Between the greased gears and the potentiometer of a micro servo sits a small plate that keeps grease out and holds the 1.4 mm steel output shaft against 30 N of side load at stall, so that the potentiometer doesn't feel it. Take the shaft as axis and the plate's underside as z = 0: it drops into a D-shaped seat 8.45 mm across and 0.8 deep, with a flat 3.575 mm from the axis toward -x and ribs standing 0.03 mm inside a D of 8.4 and 3.55, on a ledge whose opening is 8.02 mm across; the potentiometer's top is at z = -0.1. Above, a free-running gear has its underside at z = 2.1 and needs 0.05 mm of end play, and a 9.66 mm wheel turns about x = -6 between z = 1.1 and 1.8. 100,000 a year.

The shaft turns slowly under load in this piece, so it is moulded in plain nylon, which runs well on greased steel. The bore is 1.42 mm, for 0.02 mm of play, and uses the full height of 2.05 mm. The 30 N then press at about 11 MPa.

A D-shaped disc, 8.4 across and 0.8 thick, fills the seat and can't turn. A 4.4 mm collar rises from it to carry the gear above. The neighbouring wheel would cut into that collar, so it is hollowed to a radius of 4.98 mm about the wheel's axis, which leaves 0.15 mm of air.

The ledge is narrow. I keep the lead-in round the rim to 0.05 mm, so the disc still stands on 0.14 mm along its round; the flat gets a fuller 0.15 mm. The gate's pip hides in a dimple 0.3 deep underneath.

The model, in FreeCAD:

```python
"""Guard."""

import math

import FreeCAD as App
import Part
from FreeCAD import Vector

OUT_X = 5.5
MESH_1 = {"module": 0.2, "wheel": 47, "shift": 0.3, "addendum": 0.95}
MESH_3 = {"module": 0.3, "pinion": 10, "wheel": 30}
PIN_X = OUT_X - MESH_3["module"] * (MESH_3["pinion"] + MESH_3["wheel"]) / 2
WHEEL_1_W = 0.7
WHEEL_GAP, END_PLAY, RUN_PLAY = 0.3, 0.05, 0.02
DECK_T = 0.8
WELL_Z = 14
GEAR_1_Z = WELL_Z + WHEEL_GAP
GEAR_2_Z = GEAR_1_Z + WHEEL_1_W + WHEEL_GAP
BORE_LEAD_IN = 0.1
GATE_R, DIMPLE_D, DIMPLE_H = 3, 1.3, 0.3  # a dimple keeps each gate's pip under its face
GUARD_D, GUARD_FLAT, GUARD_LEAD_IN, COLLAR_D, COLLAR_GAP = 8.4, 3.55, 0.15, 4.4, 0.15
GUARD_LEAD_W = 0.05  # of the lead-in round the rim
GUARD_Z = WELL_Z - DECK_T
POT_SHAFT_D = 1.4


def tip_radius(mesh):
    return mesh["module"] * (mesh["wheel"] / 2 - mesh["shift"] + mesh["addendum"])


def d_face(diameter, flat):
    """A circle with a flat on its -x side."""
    r = diameter / 2
    y = math.sqrt(r**2 - flat**2)
    start, end = Vector(-flat, -y, 0), Vector(-flat, y, 0)
    arc = Part.Arc(start, Vector(r, 0, 0), end).toShape()
    line = Part.LineSegment(end, start).toShape()
    return Part.Face(Part.Wire([arc, line]))


def bore(diameter, length):
    """A through bore with a lead-in at its lower mouth."""
    r = diameter / 2
    return Part.makeCylinder(r, length).fuse(Part.makeCone(r + BORE_LEAD_IN, r, BORE_LEAD_IN))


height = GEAR_2_Z - END_PLAY - GUARD_Z
guard = d_face(GUARD_D, GUARD_FLAT).extrude(Vector(0, 0, DECK_T))

# The flat's lead-in clocks the guard; the rim's is slender, and leaves a face that stands on the frame's ledge
flat_edges = [e for e in guard.Edges if isinstance(e.Curve, Part.Line) and abs(e.CenterOfMass.z) < 1e-6]
guard = guard.makeChamfer(GUARD_LEAD_IN, flat_edges)
rim_r = GUARD_D / 2
rim = Part.makeCylinder(rim_r + GUARD_LEAD_W, 2 * GUARD_LEAD_IN)
rim = rim.cut(Part.makeCone(rim_r - GUARD_LEAD_W, rim_r + GUARD_LEAD_W, 2 * GUARD_LEAD_IN))
guard = guard.cut(rim)

# Thrust collar under gear 2, cut away where gear 1's wheel passes
collar = Part.makeCylinder(COLLAR_D / 2, height - DECK_T, Vector(0, 0, DECK_T))
wheel_room = Part.makeCylinder(tip_radius(MESH_1) + COLLAR_GAP, height - DECK_T, Vector(PIN_X - OUT_X, 0, DECK_T))
guard = guard.fuse(collar.cut(wheel_room)).removeSplitter()

# The shaft runs closer here than in the potentiometer, so side loads go into the frame
guard = guard.cut(bore(POT_SHAFT_D + RUN_PLAY, height))
guard = guard.cut(Part.makeCylinder(DIMPLE_D / 2, DIMPLE_H, Vector(GATE_R, 0, 0)))

result = guard.removeSplitter()
Part.show(result)
```
